The robot's head is a hollow plastic elbow that rises from the mast and bends backward, open along its inner side. This part closes that opening, which is 111 mm wide. Take the bend's axis as datum: the finished surface lies at 55 mm radius, starts at the mast's top 22.5 mm below the axis, and runs level to the arm's end 125.5 mm behind it. Inside, two metal brackets have edges 58.5 mm from the axis, with M4 threads 37.5 mm left and right of the middle, 10.5 and 102.5 mm behind the axis. A loudspeaker, 40 mm across and 5.5 mm high, sits 22.5 mm behind the axis and faces down. Technicians open this side to reach the handlebar's clamp screws. 100 a year.

What is needed is a curved skin with a speaker seat, taken off now and then. Sintered PA12 gives the bend, pads and grille in one piece without a tool, which suits a hundred a year; it is then painted.

The skin is 2.5 mm thick and 110.4 mm wide, so 0.3 mm remains on each side, and it stops 0.3 mm above the mast. Its inner face lies at 57.5 mm, 1 mm short of the brackets. Four round pads of 12 mm bridge that millimetre, so the M4 screws clamp solid material and do not bend the skin.

A 2 mm high ring with a 40.6 mm bore centres the speaker. Inside it the wall is sunk by 1 mm over 35 mm, to give the cone room to move. Behind that, 37 holes of 3.4 mm let the sound out downward, where spilled drinks do not run in.

CAD program (CadQuery, mm):

```python
"""Head cover."""

import cadquery as cq
import math

CLEAR = {3: 3.4, 4: 4.5, 5: 5.5, 6: 6.6, 8: 9}
PANEL_PLAY = 0.3
MAST_W, MAST_D, MAST_R, MAST_Y, MAST_TOP = 135, 45, 12, -391, 850
BAR_Z = 950
ELBOW_R, ARM_END, ARM_EDGE, SHELL_T = 77.5, -188, 5, 2.5  # the mast's section bends back and carries the handlebar
ELBOW_Y, ELBOW_Z = MAST_Y + ELBOW_R, BAR_Z - ELBOW_R
CHEEK_X = 37.5
CHEEK_T = 12
CHEEK_W = 38
DRUM_SCREWS_Y = (-303, -211)
SPEAKER_Y = -291
SPEAKER_D = 40
SIDES = (-1, 1)  # the robot's right, then its left


def polar(radius, turns):
    return [(radius * math.cos(math.radians(a)), radius * math.sin(math.radians(a))) for a in turns]


def circle_of(pcd, count, start=0):
    return polar(pcd / 2, [start + 360 * k / count for k in range(count)])


ARM_SCREWS = [(s * CHEEK_X, y - ELBOW_Y) for s in SIDES for y in DRUM_SCREWS_Y]
ARM_LOW = ELBOW_R - MAST_D / 2
CHEEK_IN = ELBOW_R - CHEEK_W / 2

ARM_TOP = ARM_LOW + SHELL_T
LOW = MAST_TOP - ELBOW_Z + PANEL_PLAY
EDGE_Y = ARM_END - ELBOW_Y - ARM_EDGE  # where the arm's rounded end begins
TIP_Y = EDGE_Y + math.sqrt(ARM_EDGE**2 - (ARM_EDGE - SHELL_T) ** 2)

# seen from the side: up the mast, round the bend and back to the arm's end
cover = (
    cq.Workplane("YZ")
    .moveTo(-ARM_LOW, LOW)
    .lineTo(-ARM_LOW, 0)
    .tangentArcPoint((0, ARM_LOW), relative=False)
    .lineTo(EDGE_Y, ARM_LOW)
    .tangentArcPoint((TIP_Y, ARM_TOP), relative=False)
    .lineTo(0, ARM_TOP)
    .tangentArcPoint((-ARM_TOP, 0), relative=False)
    .lineTo(-ARM_TOP, LOW)
    .close()
    .extrude(MAST_W / 2 - MAST_R - PANEL_PLAY, both=True)
)

screws = cq.Workplane("XY", origin=(0, 0, CHEEK_IN)).pushPoints(ARM_SCREWS)
cover = cover.union(screws.circle(CHEEK_T / 2).extrude(-SHELL_T))
cover = cover.cut(screws.circle(CLEAR[4] / 2).extrude(-CHEEK_T))

# the speaker's seat and grille
speaker = cq.Workplane("XY", origin=(0, SPEAKER_Y - ELBOW_Y, ARM_TOP))
grille = [(0, 0), *circle_of(10, 6), *circle_of(20, 12), *circle_of(30, 18)]
cover = (
    cover
    .union(speaker.circle(SPEAKER_D / 2 + 1.8).circle(SPEAKER_D / 2 + PANEL_PLAY).extrude(2))
    .cut(speaker.circle((SPEAKER_D - 5) / 2).extrude(-1))  # room for the cone's stroke
    .cut(speaker.pushPoints(grille).circle(3.4 / 2).extrude(-2 * SHELL_T))
)

result = cover
```
